Beginners tip their quadcopter over on landing. This part stands out under each rotor and should take the touch before the blades do. Positions are from the rotor axis, x outward along the arm, z up from the arm's top.
- Rotor radius 53 mm; at radius 49 the blades' lowest edge is at z 4.9.
- Seat on the arm: it passes z −2.6 at the axis, rises 2° outward and ends at x 12.5. Behind it stands a round pod, 16.6 mm across.
- The seat has two 1.56 mm holes at (8.4, ±3.85), and two slots from x 9 to 11.1, y ±0.55 to ±2.1. The slots open into free space from z −5.6 down to −9.
- Load: 0.6 N upward at the outer end, without touching the blades.
- To fold away past the front legs it may reach 54 mm from the axis and be 30 mm wide.
- Fitted by hand, without tools.
- 800,000 a year.

A touch must bend this part, not break it, and it has to snap on. Polypropylene suits both, injection moulded with one slide for the hooks.

It is an open loop that reaches 54 mm and is 24 mm wide at the end. Its bars are 1.8 mm wide and 3 mm high. With 0.6 N at the end and a free length of 41.5 mm, two bars with rounded top edges give 25 N mm/5 mm³ = 5 MPa. The end rises about 1.5 mm, and the gap to the blades there is about 2.7 mm.

The loop needs all the reach that folding allows. One of 49 mm ends 4 mm inside the blades' tips, which lie about 6 mm above its underside: once the quadcopter leans more than about 55° toward the loop's end, the blades touch first. At 54 mm the loop ends 1 mm outside the tips, and touches first up to a lean of 90°. The longer loop also needs the higher bars: with bars 2.2 mm high its end rises about 3.7 mm, more than the gap of 3.5 mm that they leave. To both sides of the loop the blades stay bare, since it may be only 30 mm wide.

Two 1.6 mm pegs, 0.04 mm tight in their holes, keep the loop from rocking. Two hooks, 0.9 mm thick, pass the slots and catch underneath with 0.5 mm barbs. Going in, they strain by about 6%, which polypropylene stands. Their sloping return faces draw the loop down on its seat.

The part in CadQuery (millimetres):

```python
"""Guard."""

from math import cos, hypot, radians, sin
import cadquery as cq

THIN = 1.0
POD_R = 8.3
POD_SPLIT = -5.6
POD_RIM_Z = 2.6
GUARD_REACH, GUARD_HALF_W, GUARD_BAR, GUARD_T, GUARD_CORNER, GUARD_RISE = 54, 13.2, 1.8, 3, 6, 2  # rise in degrees
GUARD_BASE_X, GUARD_BASE_W, GUARD_Z = 12.4, 11.2, -2.6
HOOK_X, HOOK_SLOT_Y, HOOK_T, HOOK_BARB, HOOK_PLAY, HOOK_TIP_Z = (9, 11.1), (0.55, 2.1), 0.9, 0.5, 0.02, -7
GUARD_PEG, GUARD_PEG_D, GUARD_PEG_Z = (8.4, 3.85), 1.6, -5.4


def figure(points):
    """A polygon; a third number rounds its corner."""
    face = cq.Face.makeFromWires(cq.Wire.makePolygon([cq.Vector(*p[:2]) for p in points], close=True))
    for x, y, radius in (p for p in points if len(p) > 2):
        vertex = min(face.Vertices(), key=lambda v: hypot(v.X - x, v.Y - y))
        face = face.fillet2D(radius, [vertex])
    return face


GUARD_PEGS = [GUARD_PEG, (GUARD_PEG[0], -GUARD_PEG[1])]


def guard_plane():
    """The guard's underside, which rises toward its end."""
    rise = radians(GUARD_RISE)
    return cq.Plane(origin=(0, 0, GUARD_Z), xDir=(cos(rise), 0, sin(rise)), normal=(-sin(rise), 0, cos(rise)))


def upright(points):
    """Half an outline and its mirror image, drawn on the guard's underside and extruded straight up."""
    face = figure([*((p[0], -p[1], *p[2:]) for p in points), *reversed(points)])
    solid = cq.Solid.extrudeLinear(face.moved(guard_plane().location), cq.Vector(0, 0, GUARD_T))
    return cq.Workplane(obj=solid)


half, waist = GUARD_BASE_W / 2, (GUARD_BASE_X - 1, GUARD_BASE_W / 2, 6)
outer = [(3, half + 1.2), waist, (GUARD_REACH, GUARD_HALF_W, GUARD_CORNER)]
spread = (GUARD_HALF_W - half) / (GUARD_REACH - waist[0])
corner_x = GUARD_REACH - GUARD_BAR
corner = (corner_x, half + spread * (corner_x - waist[0]) - GUARD_BAR * hypot(1, spread))
inner = [(GUARD_BASE_X, half - GUARD_BAR + 0.2, 0.6), (*corner, GUARD_CORNER - GUARD_BAR)]

guard = upright(outer).cut(upright(inner))
guard = guard.faces(">Z").edges().fillet(0.55)
guard = guard.cut(cq.Workplane("XY", origin=(0, 0, POD_SPLIT)).circle(POD_R + 0.05).extrude(POD_RIM_Z - POD_SPLIT))

# two pegs, tight in the seat's holes, keep it from rocking
r = GUARD_PEG_D / 2
peg = (
    cq.Workplane("XZ")
    .polyline([(0, GUARD_PEG_Z), (r - 0.3, GUARD_PEG_Z), (r, GUARD_PEG_Z + 0.4), (r, GUARD_Z + THIN), (0, GUARD_Z + THIN)])
    .close()
    .revolve(360, (0, 0), (0, 1))
)
for x, y in GUARD_PEGS:
    guard = guard.union(peg.translate((x, y, 0)))

# two snap hooks, with a lead-in of 30 degrees and a return face that draws it down on its seat
face, top = HOOK_SLOT_Y[1] - HOOK_PLAY, GUARD_Z + THIN
hook = (
    cq.Workplane("YZ", origin=(HOOK_X[0], 0, 0))
    .polyline([
        (face - HOOK_T, top), (face, top), (face, POD_SPLIT + 0.05), (face + HOOK_BARB, POD_SPLIT - 0.1),
        (face + HOOK_BARB, POD_SPLIT - 0.35), (face - 0.1, HOOK_TIP_Z), (face - HOOK_T, HOOK_TIP_Z),
    ])
    .close()
    .extrude(HOOK_X[1] - HOOK_X[0])
)
guard = guard.union(hook).union(hook.mirror("XZ"))

result = guard
```
